A pulling cylinder balances a robot's arm with oil at up to 250 bar. This part joins the cylinder's barrel to everything that holds or measures that oil. Distances run back from its front face, along the cylinder's axis.

- Front: a gland with a 64 mm spigot, 14 long, and four M10 screws on 84.
- Rear: a barrel, 72 outside and 60 inside, of weldable steel, ends at 76. The two are joined for good. The piston's nose, 52 across, comes in from there. The piston, with a 60 mm seal and a 35 mm rod, is fitted from the front, through this part.
- Two gas accumulators, M18×1.5: their seats are centred at 75 back and 55 above and below the axis, and lean back 45°.
- A gauge, M12×1.5, on top at 21; a filling valve, M12×1.5, on one side at 32, 20 below the axis.
- All four seal on flat rings, up to 26 mm across.
- 500 a year.

Four ports at different angles, a gland and a weld all meet here, so I mill it from one block. It is S355 because it must weld to the barrel.

The block is 88 mm long and 88 wide. A 64 mm bore runs through it for the gland, 4 mm wider than the barrel, so the piston's seal clears the edges of the ports as it goes in. Oil passes round the piston's nose to the ports. At 250 bar the sides beside that bore, 12 mm thick, carry 25 × 32 / 12 = 67 MPa. The gland's threads come within 5 mm of the bore, but with the corner outside them 20 mm of steel is left.

The gland is pushed out by 25 × 2,255 mm² = 56 kN with a 35 mm rod, or 14 kN a screw. The M10 threads are 19 mm deep.

Two wings rise to 68 mm above and below the axis. Their rear faces are milled at 45°, so each accumulator's ring lies flat, and an 8 mm drilling leads from each to the bore.

A 72.2 mm counterbore, 12 deep, centres the barrel for welding. Oil creeps round the barrel's end as far as the weld, so the sides there, 7.9 mm thick, carry 25 × 36.1 / 7.9 = 114 MPa. S355 this thick yields at about 315.

The part in build123d (millimetres):

```python
"""Manifold. x runs forward along the cylinder's axis from its rear pivot, with the front face at x = 440; z is up."""

import math
from collections import namedtuple
from build123d import *

X, Y, Z = Vector(1, 0, 0), Vector(0, 1, 0), Vector(0, 0, 1)
STOCK = 2
LEAD_IN = 0.5  # chamfer on finished bores that take no O-ring; none here
SEAL_LEAD = 1.2  # on the radius, at 30 degrees, where an O-ring enters a bore
PITCH = {3: 0.5, 4: 0.7, 5: 0.8, 6: 1, 8: 1.25, 10: 1.5, 12: 1.75, 16: 2, 20: 2.5}
Seat = namedtuple("Seat", "at axis d high hole kind span", defaults=(0, "face", None))
Hole = namedtuple("Hole", "at along d depth pitch reamed", defaults=(0, False))


def facing(at, z, x=None):
    """A place whose z points along z."""
    z = Vector(z).normalized()
    return Location(Plane(Vector(at), x_dir=x or (Y if abs(z.X) > 0.9 else X - z * z.X), z_dir=z))


def polar(r, angle):
    return r * math.cos(math.radians(angle)), r * math.sin(math.radians(angle))


def evenly(count, start=0):
    return tuple(start + 360 * k / count for k in range(count))


def circle_of(place, r, angles, z=0):
    """Points on a pitch circle about the z of a place."""
    return [(place * Pos(*polar(r, a), z)).position for a in angles]


def rod(r, a, b):
    a, b = Vector(a), Vector(b)
    return Solid.make_cylinder(r, (b - a).length, Plane(facing(a, b - a)))


def outline(corners, place=Location()):
    """A closed outline through corners (u, v) or (u, v, radius), in the x-y plane of a place."""
    points, spans = [Vector(c[0], c[1]) for c in corners], []
    for k, p in enumerate(points):
        r = corners[k][2] if len(corners[k]) > 2 else 0
        a, b = (points[k - 1] - p).normalized(), (points[(k + 1) % len(points)] - p).normalized()
        half = math.radians(a.get_angle(b)) / 2
        spans.append((p + a * (r / math.tan(half)), p + (a + b).normalized() * (r / math.sin(half) - r), p + b * (r / math.tan(half))) if r else (p,))
    edges = []
    for span, following in zip(spans, spans[1:] + spans[:1]):
        edges += [Edge.make_three_point_arc(*span)] if len(span) > 1 else []
        edges += [Edge.make_line(span[-1], following[0])] if (span[-1] - following[0]).length > 1e-6 else []
    return Wire(edges).moved(place)


def rectangle(u0, u1, v0, v1, r=0):
    return [(u0, v0, r), (u1, v0, r), (u1, v1, r), (u0, v1, r)]


def prism(corners, place, high):
    return Solid.extrude(Face(outline(corners, place)), Plane(place).z_dir * high)


def spun(corners, place=Location()):
    """The solid of a half section (r, z), turned about the z of a place."""
    return Solid.revolve(Face(outline(corners, place * Rot(90, 0, 0))), 360, Axis(place.position, Plane(place).z_dir))


def side_view(y):
    """The plane at y in which (u, v) are x and z; it faces -y."""
    return facing((0, y, 0), -Y, X)


def oblong(at, axis, d, high, span=None):
    if not span:
        return rod(d / 2, at, Vector(at) + axis * high)
    half = Vector(span).length / 2 + d / 2
    return prism(rectangle(-half, half, -d / 2, d / 2, d / 2), facing(at, axis, Vector(span).normalized()), high)


def lead_in(kind):
    """How wide and how deep the chamfer of a seat is."""
    return (SEAL_LEAD, SEAL_LEAD * math.sqrt(3)) if kind == "seal" else (LEAD_IN, LEAD_IN)


def milled(seats):
    cuts = []
    for s in seats:
        r, top, (wide, deep) = s.d / 2, s.high + STOCK + 1, lead_in(s.kind)
        mouth = [(0, 0), (r, 0), (r, s.high - deep), (r + wide, s.high), (r + wide, top), (0, top)]
        cuts.append(spun(mouth, facing(s.at, s.axis)) if s.kind in ("fit", "seal") else oblong(s.at, s.axis, s.d, top, s.span))
    return cuts


def tapped(points, along, d, depth, pitch=None):
    return [Hole(Vector(p), along, d, depth, pitch or PITCH[d]) for p in points]


def tap_drill(hole):
    return round(hole.d - hole.pitch + 0.01, 1) if hole.d <= 13 else round((hole.d - hole.pitch) * 4) / 4


def drilled(holes):
    cuts = []
    for h in holes:
        r, core, end = h.d / 2, tap_drill(h) / 2, h.depth + 3 * h.pitch
        section = [(0, -0.1), (r, -0.1), (r, h.depth), (core, h.depth), (core, end), (0, end + 0.6 * core)] if h.pitch else [(0, -0.1), (r, -0.1), (r, end), (0, end + 0.6 * r)]
        cuts.append(spun(section, facing(h.at, h.along)))
    return cuts


MOTOR_ANGLES = evenly(4, 45)
ALONG = facing((0, 0, 0), X, Y)
BARREL_D = 72
BARREL_Z = (76, 364)
GLAND_D = 64
MANIFOLD_X = (352, 440)
MANIFOLD_HALF = 44
MANIFOLD_TOP = 46
PORT_X = 420
PORT_REACH = 78
GLAND_BOLTS = 42
PORTS = [facing((PORT_X + polar(PORT_REACH, a)[0], 0, polar(PORT_REACH, a)[1]), (polar(1, a)[0], 0, polar(1, a)[1]), Y) for a in (135, -135)]
GAUGE_AT = Pos(419, 0, MANIFOLD_TOP)
VALVE_AT = facing((408, -MANIFOLD_HALF, -20), -Y, X)
MANIFOLD_OUTLINE = [(x, way * z, r) for way in (1, -1) for x, z, r in [(MANIFOLD_X[1], MANIFOLD_TOP, 0), (404, MANIFOLD_TOP, 12), (378.7, 69, 2), (MANIFOLD_X[0], 42.3, 0)][::way]]
MANIFOLD_SEATS = [Seat((MANIFOLD_X[0], 0, 0), X, GLAND_D, MANIFOLD_X[1] - MANIFOLD_X[0], 0, "seal"), Seat((BARREL_Z[1], 0, 0), -X, BARREL_D + 0.2, BARREL_Z[1] - MANIFOLD_X[0], GLAND_D - 4, "bore")]
MANIFOLD_HOLES = [
    *tapped(circle_of(ALONG, GLAND_BOLTS, MOTOR_ANGLES, MANIFOLD_X[1]), -X, 10, 19),
    *[h for p in PORTS for h in (Hole(p.position, -Plane(p).z_dir, 18, 15, 1.5), Hole(p.position, -Plane(p).z_dir, 8, 42))],
    Hole(GAUGE_AT.position, -Z, 12, 20, 1.5),
    Hole(VALVE_AT.position, Y, 12, 28, 1.5),
]

with BuildPart() as manifold:
    add(prism(MANIFOLD_OUTLINE, side_view(MANIFOLD_HALF), 2 * MANIFOLD_HALF))
    add(milled(MANIFOLD_SEATS), mode=Mode.SUBTRACT)
    add(drilled(MANIFOLD_HOLES), mode=Mode.SUBTRACT)

result = manifold.part
```
